A perforated work shelf in a parts washer sags without help, and I need a stiffener for its underside. The shelf is a 1.5 mm steel plate spanning 472 mm between two supports, with its edges turned down. Two stiffeners run across the span, spot welded to the plate.

Inside the turned-down edges there is 466 mm of flat length. Below the plate there is 13.5 mm before the stiffener would touch the supports. Each lies between two rows of drain holes, on a strip 54 mm wide.

The shelf carries 400 N. Normally both stiffeners share it, but a heavy casting can stand over one. Cleaner splashes and drains over everything. Make 8,000 a year.

There is little height, so the section must put metal as far from the plate as it can. A hat section does that, and the plate closes it into a box. It is folded from 1.2 mm DC01, laser cut, and powder coated with the shelf.

The crown is 26 mm wide and the height 12 mm, which leaves 1.5 mm above the supports. A 12 mm flange on each side takes the spot welds and brings the width to 50 mm, inside the 54 mm strip. The length is 460 mm, and the ends stay open so that cleaner runs out.

With a strip of plate the modulus is near 400 mm³. A load of 400 N at mid-span gives 400 x 472 / 4 = 47 Nm, or about 120 MPa on one rib. DC01 yields at 140 MPa or more.

The part in CadQuery (millimetres):

```python
"""Shelf rib."""

import cadquery as cq

TANK_T = 1.2
WORK_RIB = (26, 12, 12, 460, TANK_T)


def hat(width, height, flange, length, t):
    """A hat section that lies on its crown."""
    a, z = width / 2, height - t
    face = [(-a - flange, z), (-a, z), (-a, 0), (a, 0), (a, z), (a + flange, z)]
    back = [(-a - flange, height), (-a + t, height), (-a + t, t), (a - t, t), (a - t, height), (a + flange, height)]
    return (
        cq.Workplane("XZ")
        .polyline(face + back[::-1])
        .close()
        .extrude(length / 2, both=True)
        # inside of the bends
        .edges("|Y")
        .filter(lambda e: t / 2 < e.Center().z < height - t / 2 and abs(e.Center().x) < a + t)
        .fillet(t)
        # outside of the bends
        .edges("|Y and (<Z or >Z) and (not (<X or >X))")
        .fillet(2 * t)
    )


result = hat(*WORK_RIB)
```
